A vacuum chamber's door is held shut by a swinging M10 bolt at its right edge. This bracket carries the bolt's pivot on the chamber.

- Datum: the pivot's upright axis, at mid-height.
- The edge of the chamber's flange is 23 mm from the axis. The flange is 15 mm thick, centred on the axis, with M5 holes 14 mm above and below the datum.
- The pivot piece is 15 mm in diameter and 45.9 mm long, bored 6.05 mm. It turns on two 6 mm dowel pins, 24 mm long, one from each end; 8 mm of each pin lies in the pivot piece.
- The bolt leaves the pivot piece at mid-height and must swing through 188°.
- Tightened by hand, it pulls with up to 1,500 N, square to the door.

Quantity: 40 a year.

The pull acts at mid-height but the bolt has to swing past, so the bracket is a fork: an 8 mm plate on the flange's edge with a lug above and one below. The lugs are 46 mm apart, which leaves 0.1 mm for the pivot piece.

Each lug is 16 mm high, the length of dowel that stands out of the pivot piece. The holes are 5.98 mm, so the pins press in and stay; both are reamed in line, because a pivot held at two ends binds if they disagree.

The lugs are as deep as the flange, 15 mm. Each carries 750 N at 15 mm from the plate, so the bending stress is 750 × 15 / (16 × 15² / 6) = 19 MPa.

The two fixing screws sit between the lugs in 5 mm counterbores, flush, out of the bolt's way. The fork is milled from 304 bar, which matches the chamber and needs no paint.

CAD program (build123d, mm):

```python
"""Latch fork."""

from build123d import *

FLANGE_T = 15
LEAF_T = 8
LATCH_OUT = 23
FORK_HIGH = 78
FORK_GAP = 46
DOWEL_SEAT = 5.98
CLEAR = {2: 2.4, 3: 3.4, 4: 4.5, 5: 5.5, 6: 6.6, 8: 9}
BOTH, MIDDLE, CUT = (-1, 1), [(0, 0)], Mode.SUBTRACT
SIDE = Plane.YZ


def rod(d, z0, z1, points=MIDDLE, on=Plane.XY, mode=Mode.ADD):
    with BuildSketch(on.offset(z0)) as sketch:
        with Locations(*points):
            Circle(d / 2)
    extrude(sketch.sketch, z1 - z0, dir=on.z_dir, mode=mode)


def bore(d, z0, z1, points=MIDDLE, on=Plane.XY):
    rod(d, z0, z1, points, on, CUT)


def pad(wide, high, z0, z1, points=MIDDLE, r=0, on=Plane.XY, mode=Mode.ADD):
    with BuildSketch(on.offset(z0)) as sketch:
        with Locations(*points):
            RectangleRounded(wide, high, r) if r else Rectangle(wide, high)
    extrude(sketch.sketch, z1 - z0, dir=on.z_dir, mode=mode)


def block(x0, x1, y0, y1, z0, z1, r=0, mode=Mode.ADD):
    pad(x1 - x0, y1 - y0, z0, z1, [((x0 + x1) / 2, (y0 + y1) / 2)], r, mode=mode)


FORK_SCREW = 14


def leaf_screws(x, points):
    """Counterbored M5 holes through a leaf that lies from x to x + LEAF_T."""
    bore(CLEAR[5], x, x + LEAF_T, points, SIDE)
    bore(9.5, x, x + 5, points, SIDE)


out = LATCH_OUT
axis_y = FLANGE_T / 2
high = FORK_HIGH
gap = FORK_GAP
lug = (FORK_HIGH - FORK_GAP) / 2
nose = 13
pin = DOWEL_SEAT
screw = FORK_SCREW

y0, y1 = -axis_y, FLANGE_T - axis_y
with BuildPart() as part:
    block(out - LEAF_T, out, y0, y1, -high / 2, high / 2)
    for z in (gap / 2, -gap / 2 - lug):
        block(-nose, min(nose, out - LEAF_T - 3), min(y0, -7.5), y1, z, z + lug, 3)
        block(0, out, y0, y1, z, z + lug)
    bore(pin, -high / 2, high / 2)
    leaf_screws(out - LEAF_T, [(FLANGE_T / 2 - axis_y, s * screw) for s in BOTH])

result = part.part
```
